- Carries a robot's cables in a straight line along its moving link arm, between two lengths of flexible conduit.
- Each end sits in a plastic sleeve held by a clamp; the clamps' centres are 530 mm apart.
- Each sleeve has a socket of Ø56, 7 mm deep, whose floor lies 27 mm from its clamp's centre, toward the other clamp.
- Eight leads pass through as a bundle of about Ø43, and rub as the arm moves. Four of them feed 600 V motors.
- Knocks from tools and hot weld spatter outside.
- 900 a year.

The sockets set the outside at 56 mm and the length at 530 − 2 × 27 = 476 mm, floor to floor. What remains open is the wall and the material.

I take steel tube with a 2 mm wall. It leaves a 52 mm bore, so the 43 mm bundle lies loose and can shift as the arm moves. Spatter that would burn through a plastic tube does little to steel, and the tube keeps the run straight between clamps half a metre apart.

It needs no holes or threads, because the sleeves hold it at both ends. So it is sawn to length and powder-coated against rust. Ø56 × 2 is no common stock size, so the tube is drawn to order, some 430 m a year; a small lot can be turned from 60 × 4 tube, which has the same bore.

The plastic sleeves insulate the tube at both ends, so without an earth of its own a 600 V lead that rubs through could make it live without tripping a breaker. A band 20 mm wide, 50 mm from the lower end, is therefore masked from the powder, and an earthing clamp grips the bare steel there, greased against rust. From it a flexible 4 mm² lead runs beside the lower conduit, with slack for the arm's swing, to the robot's column, which is earthed through its motors. The link arm won't do as earth, since only greased bearings join it to the rest. I ask the column's designer for an M6 earth screw on bare metal where that conduit starts.

The part in OpenSCAD (millimetres):

```openscad
// Guide tube, along z. Its lower end, z = 0, lies on a socket's floor, 27 mm from that clamp's centre.
// From z = 50 to 70 it stays free of powder, for the earthing clamp.

$fn = 96;

SHEET = 2;
CLAMP_AT = [215, 745];
GUIDE_D = 56;

CUFF_SOCKET = 27;
GUIDE_L = CLAMP_AT[1] - CLAMP_AT[0] - 2 * CUFF_SOCKET;

linear_extrude(GUIDE_L)
    difference() {
        circle(d = GUIDE_D);
        circle(d = GUIDE_D - 2 * SHEET);
    }
```
